While a circuit breaker is closed, nobody may press down the blocking pin that its cubicle works. An arm on the indicator shaft has to stand in the way, and swing clear when the breaker opens.

Origin: the indicator shaft's axis, at the breaker's middle.

- Shaft: 8 mm, with a 3 mm cross hole 66 mm to the left, which is upright in the open breaker. From open to closed the shaft turns 42 degrees clockwise, seen from the left.
- Blocking pin: 6 mm, upright, 53 mm behind the axis and 58 mm left. It runs on down to 64 mm below the axis. It carries a block whose underside is 11 mm above the axis, and which reaches from 50 to 66 mm left and from 59 to 24 mm behind.
- Closed: the pin may sink by no more than 3 mm. Open: it must sink 12 mm freely.
- The linkage presses with about 15 N.
- 2,000 a year, dry indoor air.

I let the tip stop just short of the block: in the closed breaker a 4 mm radius at the end stands 2 mm under it. Touching would load the indicator for nothing, and a wider gap would let the pin sink too far. The tip's centre is 53 mm from the shaft, as far back as the pin, which passes 1 mm to the right of the arm. When the breaker opens, the arm drops by 42 degrees and its tip falls more than 30 mm, well clear of the 12 mm stroke.

The arm is 8 mm thick because it sits centred on the cross hole at 66 mm, just where the block ends; half its thickness, 4 mm, then lies under the block. It also leaves 2.5 mm of metal at each side of the 3 mm pin.

The load is small, so mild steel will do. The outline tapers from a 16 mm hub to the tip and is laser-cut; the bore is reamed and the cross hole drilled in a jig, then the arm is zinc-plated.

The part in build123d (millimetres):

```python
"""Interlock arm, as it lies in the open breaker: x forward, y up, z to the left.

The origin is on the shaft's axis at the arm's right face, 62 mm left of the breaker's middle.
"""

import math
from build123d import *

def polar(radius, angle, centre=(0, 0)):
    return (centre[0] + radius * math.cos(math.radians(angle)), centre[1] + radius * math.sin(math.radians(angle)))


def heading(a, b):
    return math.degrees(math.atan2(b[1] - a[1], b[0] - a[0]))


def rel(point, origin):
    return (point[0] - origin[0], point[1] - origin[1])


def off(origin, step, angle=0):
    """The place a step away from origin, with the step turned by angle."""
    return polar(math.hypot(*step), heading((0, 0), step) + angle, origin)


def knee(a, from_a, b, from_b, side):
    """The place at given distances from a and b: left (1) or right (-1) of the line from a to b."""
    span = math.dist(a, b)
    return polar(from_a, heading(a, b) + side * math.degrees(math.acos((from_a**2 + span**2 - from_b**2) / (2 * from_a * span))), a)


WIDTH = 566
FLAG_Z = 360
GAP, WIPE = 11, 3.5
STROKE = GAP + WIPE
MAIN = (165, 122)
PIVOT, ROD_PIN, LEVER_ARM = (74, 31), (0, 24), 91
CRANK_R, CRANK_ANGLE, POLE_LINK = 28, -30, 64
CRANK_PIN = polar(CRANK_R, CRANK_ANGLE, MAIN)
LEVER_PIN = knee(PIVOT, LEVER_ARM, CRANK_PIN, POLE_LINK, -1)
ROD_ARM = math.dist(PIVOT, ROD_PIN)
LEVER_SWING = math.degrees(math.asin((ROD_PIN[1] + STROKE - PIVOT[1]) / ROD_ARM) - math.asin((ROD_PIN[1] - PIVOT[1]) / ROD_ARM))
SWING = CRANK_ANGLE - heading(MAIN, knee(MAIN, CRANK_R, polar(LEVER_ARM, heading(PIVOT, LEVER_PIN) - LEVER_SWING, PIVOT), POLE_LINK, 1))
FINGER_R = 4
RELEASE_T = 8
FLAG_SHAFT, FLAG_SHAFT_D = (274, FLAG_Z), 8
LOCK_PIN = (221, -58)
LOCK_DOG_Z = 371
LOCK_ARM_GAP = 2
UP = (Align.CENTER, Align.CENTER, Align.MIN)
HUB = (0, 0)


def outline(*rounds):
    """A face of straight lines and arcs, led anticlockwise round (centre, radius) pairs: 0 is a corner, negative a hollow."""
    ways = []
    for (a, from_r), (b, to_r) in zip(rounds, rounds[1:] + rounds[:1]):
        lean = (from_r - to_r) / math.dist(a, b)
        ways.append(heading(a, b) - 90 + (math.copysign(90, lean) if abs(lean) > 1 - 1e-9 else math.degrees(math.asin(lean))))
    edges = []
    for k, (centre, radius) in enumerate(rounds):
        if radius:
            turn = (ways[k] - ways[k - 1]) % math.copysign(360, radius)
            edges.append(Edge.make_three_point_arc(*(polar(radius, ways[k - 1] + share * turn, centre) for share in (0, 0.5, 1))))
        next_centre, next_radius = rounds[(k + 1) % len(rounds)]
        start, end = polar(radius, ways[k], centre), polar(next_radius, ways[k], next_centre)
        if math.dist(start, end) > 1e-6:
            edges.append(Edge.make_line(start, end))
    return Face(Wire(edges))


def holes(diameter, *places):
    """Round holes in the sketch at hand."""
    with Locations(*places):
        Circle(diameter / 2, mode=Mode.SUBTRACT)


def bore(diameter, place=(0, 0, 0), way=(0, 0, 1), depth=None):
    """A hole in the piece at hand: right through, or from place along way."""
    with Locations(Plane(place, z_dir=way)):
        Cylinder(diameter / 2, depth or 2 * WIDTH, align=UP if depth else Align.CENTER, mode=Mode.SUBTRACT)


def cross_hole(diameter, z, angle):
    bore(diameter, (0, 0, z), (*polar(1, angle), 0))


CROSS_PIN_ANGLE = 90


def round_roots(sketch, radius):
    """Rounds the inside corners of the outline of the sketch at hand."""
    face = sketch.face()
    roots = [corner for corner in face.outer_wire().vertices()
             if sum(face.is_inside(polar(0.1, angle + 1, tuple(corner))) for angle in range(0, 360, 10)) > 19]
    if roots:
        fillet(roots, radius)


def plate(thickness, rounds, *bores, pin=None, roots=None):
    """A flat piece from its outline and (diameter, place) holes. pin: (diameter, angle) through its hub; roots: its inside radius."""
    with BuildPart() as piece:
        with BuildSketch() as sketch:
            add(outline(*rounds))
            if roots:
                round_roots(sketch, roots)
            for diameter, place in bores:
                holes(diameter, place)
        extrude(amount=thickness)
        if pin:
            cross_hole(pin[0], thickness / 2, pin[1])
    return piece.part


FLAG_CROSS_PIN = 3

tip = off(HUB, rel((LOCK_PIN[0], LOCK_DOG_Z - LOCK_ARM_GAP - FINGER_R), FLAG_SHAFT), SWING)

result = plate(RELEASE_T, [(HUB, FLAG_SHAFT_D), (tip, FINGER_R)], (FLAG_SHAFT_D, HUB), pin=(FLAG_CROSS_PIN, CROSS_PIN_ANGLE))
```
